A polypropylene grille stands in front of the fan in a steam humidifier, and steam can heat it to 100 °C. It needs something beneath that locates it and keeps it from falling forwards.

Datum: the middle of the fan's outlet face, at the level of the fan's underside.

- Grille: 192.4 mm wide, 78.4 mm high, 16 mm deep, starting at the outlet face and 0.3 mm above the datum level. A rib at its middle, 3 mm wide, points 1.5 mm down and runs 6 mm forwards from the face.
- Fan underside: 190 mm wide, with M4 threads 60 mm each side, 8 mm behind the face.
- Two fixed wings stop the grille's ends from the front. They begin 92.2 mm each side.
- The fan carrier's top covers the grille, its underside 79 mm above the datum level.
- A drip tray's wall stands 1.5 mm below the datum level.
- Load: the grille's weight, about 0.5 N.
- Needed: 1,500 a year.

Heat growth settles the shape. Polypropylene grows about 0.15 mm per metre and degree, so over 80 °C the grille gains 2.3 mm, some 2 mm more than steel. I hold it at the middle and leave both ends free: a 3.5 × 9 mm slot takes the rib, and the end lips stand 1.5 mm clear of the grille, against about 1 mm of growth each way. In height a 78.4 mm grille has only 0.6 mm of play under the fan carrier, against about 0.9 mm of growth, so it binds by about 0.3 mm when hot. The support can't make room, with only 0.3 mm left between its floor and the drip tray. So I ask the grille's designer for a height of 77.8 mm, with 0.3 mm off the frame at top and bottom. That gives it 1.2 mm of play, of which about 0.3 mm is left when hot; the hot fit is still to be tested. The support's own shape stays the same.

The support is a shallow tray of 1.21 mm galvanised steel, laser cut and folded. Its floor fits in the 1.5 mm above the drip tray. A front lip, 10 mm high, leaves the grille 0.6 mm of play in depth and fits between the wings with 1 mm at each end.

The floor runs 15 mm back under the fan, where two 4.5 mm holes take its screws.

The model, in OpenSCAD:

```openscad
/*
Grille support.

The brief's datum is at (0, FAN_FRONT, FAN_BOTTOM) = (0, -170, 412.5); forwards is -Y and up is +Z.
*/

$fn = 96;

SIDES = [-1, 1];

T = 1.21;
R = 1.6;
BEND = R + T;
CLEAR = 4.5;
FAN_Z = 452;
FAN_FRONT = -170;
CELL = 19;
CELLS = [10, 4];
BAR = 1.8;
FRAME = 2.1;
GRILLE_DEPTH = 16;
GRILLE_PLAY = 0.6;
GRILLE = [for (n = CELLS) n * CELL - BAR + 2 * FRAME];
// a rib holds the grille's middle, and both ends have room to grow when hot
GRILLE_RIB = [3, 1.5, 6];
RIB_PLAY = 0.25;
GRILLE_END_PLAY = 1.5;
FAN_BOTTOM = FAN_Z - 39.5;
LIP_Y = FAN_FRONT - GRILLE_DEPTH - GRILLE_PLAY - T;
WING_X = GRILLE[0] / 2 - 4;
SUPPORT_SCREWS = [for (s = SIDES) [s * 60, FAN_FRONT + 8]];

x = GRILLE[0] / 2 + GRILLE_END_PLAY + T;
z = FAN_BOTTOM - T;
rear = FAN_FRONT + 15;

// Points of a quarter bend about c, from angle a to angle b
function arc(c, r, a, b, n = $fn / 4) =
    [for (i = [0:n]) let (t = a + (b - a) * i / n) c + r * [cos(t), sin(t)]];

// Front lip and floor
module lip() {
    c = [LIP_Y + BEND, z + BEND];
    translate([1 - WING_X, 0, 0])
        rotate([90, 0, 90])
            linear_extrude(2 * (WING_X - 1))
                polygon(concat(
                    [[LIP_Y, z + 10]],
                    arc(c, BEND, 180, 270),
                    [[rear, z], [rear, z + T]],
                    arc(c, R, 270, 180),
                    [[LIP_Y + T, z + 10]]
                ));
}

// Floor and upturned ends
module ends() {
    right = [x - BEND, z + BEND];
    left = [-x + BEND, z + BEND];
    translate([0, rear, 0])
        rotate([90, 0, 0])
            linear_extrude(rear - (LIP_Y + BEND))
                polygon(concat(
                    [[x, z + 10]],
                    arc(right, BEND, 360, 270),
                    arc(left, BEND, 270, 180),
                    [[-x, z + 10], [-x + T, z + 10]],
                    arc(left, R, 180, 270),
                    arc(right, R, 270, 360),
                    [[x - T, z + 10]]
                ));
}

module screws() {
    for (p = SUPPORT_SCREWS)
        translate([p[0], p[1], z - 4])
            cylinder(d = CLEAR, h = 8);
}

module window() {
    width = GRILLE_RIB[0];
    length = GRILLE_RIB[2];
    translate([0, FAN_FRONT - length / 2, z - 3])
        linear_extrude(6)
            offset(r = 0.5) offset(delta = -0.5)
                square([width + 2 * RIB_PLAY, length + 2 * GRILLE_END_PLAY], center = true);
}

module support() {
    difference() {
        union() {
            lip();
            ends();
        }
        screws();
        window();
    }
}

support();
```
